- First gear of a servo, fixed on the motor's shaft for life. 3,000 a year.
- Datum: motor's front face on the shaft axis, z up, mm.
- Shaft: 1.5, ends at z 3.6. Its last 2.4 has a straight knurl, 1.58 over the crests. The motor's pilot ends at z 0.8.
- Mating wheel: 47 teeth, module 0.3, 20°, shift -0.5, centres 8.4, face z 2.1 to 3.2.
- Room: a 4 mm round pocket up to z 3.9, open toward the wheel.
- Load: 31 mN m at stall, reversing; up to 18,100 rpm in grease.

With 56 teeth on these centres, the pinion has 9. So few would be badly undercut at 20 degrees, so they are shifted out by 0.4 module. Tip diameter becomes 3.54 mm, which leaves 0.23 mm in the pocket.

The root is 2.19 mm over a 1.5 mm bore, a wall of only 0.35 mm. The shaft's knurl cuts its own grooves into that bore as it is pressed in, so the steel must be tough and not case-hard. Heat-treated 42CrMo4 bar suits this and needs no hardening afterwards. The tooth load is light: 31 / 1.35 = 23 N.

The pinion is 2.4 mm long to use the whole knurl, and its teeth overlap the wheel at both faces. It is turned, drilled and hobbed, with a 0.15 mm lead-in at the bore.

The part in CadQuery (millimetres):

```python
"""Motor pinion. Here z = 0 is its end toward the motor, which sits 1.2 above the motor's front face."""

from math import acos, cos, degrees, pi, radians, sin, tan
import cadquery as cq


class Gear:
    def __init__(self, module, teeth, shift, angle=20, backlash=0.01):
        self.module = module
        self.teeth = teeth
        self.shift = shift
        self.angle = angle
        self.backlash = backlash


SMALL_LEAD_IN = 0.15
SHIFT = 0.4
ROOT_ROUND = 0.3
MOTOR_PINION = Gear(0.3, 9, SHIFT)


def pitch_d(gear):
    return gear.module * gear.teeth


def tip_d(gear):
    return gear.module * (gear.teeth + 2 + 2 * gear.shift)


def root_d(gear):
    return gear.module * (gear.teeth - 2.5 + 2 * gear.shift)


MOTOR_PINION_L = 2.4
MOTOR_SHAFT_D = 1.5


def polar(radius, angle):
    return radius * cos(radians(angle)), radius * sin(radians(angle))


def half_tooth(gear, radius):
    """Half the angle that a tooth covers at this radius."""
    pressure = radians(gear.angle)
    base = pitch_d(gear) / 2 * cos(pressure)
    roll = acos(min(base / radius, 1))
    thickness = gear.module * (pi / 2 + 2 * gear.shift * tan(pressure)) - gear.backlash
    return degrees(thickness / pitch_d(gear) + tan(pressure) - pressure - tan(roll) + roll)


def teeth(gear):
    """The outline of a spur gear with round roots, its first tooth on +x."""
    root, tip, pitch = root_d(gear) / 2, tip_d(gear) / 2, 360 / gear.teeth
    foot = root + ROOT_ROUND * gear.module
    flank = [(r, half_tooth(gear, r)) for r in (foot + (tip - foot) * k / 5 for k in range(6))]
    outline = cq.Workplane("XY").moveTo(*polar(foot, -flank[0][1]))
    for middle in (k * pitch for k in range(gear.teeth)):
        outline = (
            outline
            .spline([polar(r, middle - a) for r, a in flank[1:]], includeCurrent=True)
            .threePointArc(polar(tip, middle), polar(tip, middle + flank[-1][1]))
            .spline([polar(r, middle + a) for r, a in flank[-2::-1]], includeCurrent=True)
            .threePointArc(polar(root, middle + pitch / 2), polar(foot, middle + pitch - flank[0][1]))
        )
    return outline.close()


pinion = (
    teeth(MOTOR_PINION)
    .extrude(MOTOR_PINION_L)
    .cut(cq.Workplane("XY").circle(MOTOR_SHAFT_D / 2).extrude(MOTOR_PINION_L))
    .faces("<Z")
    .edges(cq.selectors.NearestToPointSelector((0, 0, 0)))
    .chamfer(SMALL_LEAD_IN)
)

result = pinion
```
